Swing blade for a rotary slope mower, turning at 2,250 rpm, clockwise from above. Two hang on each rotor, so 1,200 a year.

The datum is the blade's pivot, 190 mm from the rotor's axis. The root sits between two carrier bars 6 mm apart, on a fixed bush 22 mm in diameter, and must swing back when it meets a stone. The bars end 30 mm beyond the pivot.

Rotor bolts hang as low as 19.5 mm under the underside of the root. The cut has to lie below them, but no more than 23.5 mm down, where the deck's guard ends. The blade should sweep about 800 mm, and the deck's walls are 405 mm from the axis.

It must cut thick wet growth and lift it, survive stones, and take its own centrifugal pull.

The blade must be hard enough for an edge, yet tough against stones. 42CrMo4 is cut and bent soft, then hardened to 45 HRC and ground.

It is 60 mm wide and 5 mm thick, which leaves 0.5 mm to each carrier. The 22.4 mm eye turns freely on the bush.

Beyond the carriers the blade cranks down at 30° by 28 mm, which with the root level puts the edge 8.5 mm under the lowest bolt head. The bends have a 15 mm inside radius, three times the thickness. The tip is 208 mm from the pivot, and its corner sweeps 399 mm radius, or 400 mm as the blade swings, which leaves 5 mm to the deck's wall. At speed the crank opens by about 1.5 mm, which leaves 3.5 mm.

The crank sets the strength. The outer part, about 0.343 kg at 344 mm, pulls 6.6 kN; 28 mm off line, on 250 mm³, that is about 740 MPa, and near 870 MPa with the sloped part and the direct pull. Mild steel would straighten; steel of 45 HRC, yielding near 1,250 MPa, bears it.

The same pull lifts the blade at speed. Taking up the play, 1 mm over the 60 mm root, raises the tip 3.5 mm; with the spring of the crank it is about 13 mm at the tip and 6 mm at the edge's inner end. A crank of 20.5 mm, with its edge 1 mm under the lowest bolt head at rest, would rise 9 and 4 mm, and so run about 3 to 8 mm above that head. At 28 mm the edge's inner end, which trims the stubble ahead of the bolts, runs about 22 mm down. That is 2.5 mm under the lowest head, to cover the give of the carriers and the tolerance of the bends, and 1.5 mm inside the brief's limit. The tip runs about 15 mm down, 4.5 mm above that head but outside the bolts' path, so the outer 100 mm on either side of the cut stands up to 7 mm taller.

At rest the blade's weight takes up the play the other way and hangs the tip 3.5 mm lower, 31.5 mm down, which is 8 mm past the deck's guard. The deck's designer is therefore asked for a guard that reaches 9 mm lower, and the lift's designer for a lowest setting 9 mm higher, to keep the guard off the ground. The blade must not be run without both.

The last 100 mm are ground at 30° from above, so the edge lies at the bottom. Behind it a wing 65 mm long rises at 30° and lifts the grass.

CAD program (CadQuery, mm):

```python
"""Blade."""

import math
import cadquery as cq

HEAVY = 6
CUT_NOW = 108
HUB_Z = 140
CUT_D, BLADE_PIVOT, BLADE_W, BLADE_T, BLADE_BUSH, BLADE_BEND, BLADE_CRANK, BLADE_BEVEL = 800, 190, 60, 5, 22, 15, 30, 30
BLADE_Z = HUB_Z - 1.5 * HEAVY - BLADE_T / 2  # the underside of a blade's root
BLADE_TIP = math.floor(math.sqrt((CUT_D / 2) ** 2 - (BLADE_W / 2) ** 2)) - BLADE_PIVOT
BLADE_EDGE = 100
BLADE_LIFT = 7.5  # the edge is drawn this far below the cut, for the pull raises it at speed


def rounded(corners):
    """A face with these corners, (x, y) or (x, y, radius)."""
    points = [c[:2] for c in corners]
    face = cq.Sketch().polygon(points + points[:1])
    for x, y, *radius in corners:
        if radius:
            face = face.reset().vertices(cq.selectors.NearestToPointSelector((x, y, 0))).fillet(radius[0])
    return face.reset()


def inset(line, depth):
    """The corners of a line, moved to its left."""
    points = [cq.Vector(*p) for p in line]
    lefts = [cq.Vector(a.y - b.y, b.x - a.x).normalized() for a, b in zip(points, points[1:])]
    return [(p + (a + b) * (depth / (1 + a.dot(b)))).toTuple()[:2] for p, a, b in zip(points, [lefts[0], *lefts], [*lefts, lefts[-1]])]


def bent(line, t, radius):
    """The section of a sheet that lies left of a line, with this inside radius at its bends."""
    near, far = list(line), inset(line, t)
    for k in range(1, len(line) - 1):
        a, b, c = (cq.Vector(*p) for p in line[k - 1:k + 2])
        left = (b - a).cross(c - b).z > 0
        near[k], far[k] = (*near[k], radius + t * left), (*far[k], radius + t * (not left))
    return rounded(near + far[::-1])


def polar(radius, degrees):
    return radius * math.cos(math.radians(degrees)), radius * math.sin(math.radians(degrees))


def blade_blank():
    """Cranked down from its pivot, with a raised wing behind the edge."""
    knee = 45
    run, rise = polar(30, BLADE_CRANK)
    wing = (
        cq.Workplane("YZ")
        .workplane(offset=BLADE_TIP - 10)
        .placeSketch(bent([(0, drop), (half + 7, drop), (half + 7 + run, drop + rise)], BLADE_T, BLADE_BEND))
        .extrude(-65)
    )
    return (
        cq.Workplane("XZ")
        .placeSketch(bent([(-half, 0), (knee, 0), (knee - drop / math.tan(math.radians(BLADE_CRANK)), drop), (BLADE_TIP, drop)], BLADE_T, BLADE_BEND))
        .extrude(half, both=True)
        .edges("|Z").edges("<X").fillet(24)
        .union(wing)
        .cut(cq.Workplane("XY").circle(BLADE_BUSH / 2 + 0.2).extrude(BLADE_T))
    )


drop, half = CUT_NOW - BLADE_LIFT - BLADE_Z, BLADE_W / 2
run, rise = polar(12, BLADE_BEVEL)
bevel = (
    cq.Workplane("YZ")
    .workplane(offset=BLADE_TIP)
    .polyline([(-half, drop), (run - half, drop + rise), (-half, drop + rise)])
    .close()
    .extrude(-BLADE_EDGE)
)

result = blade_blank().cut(bevel)
```
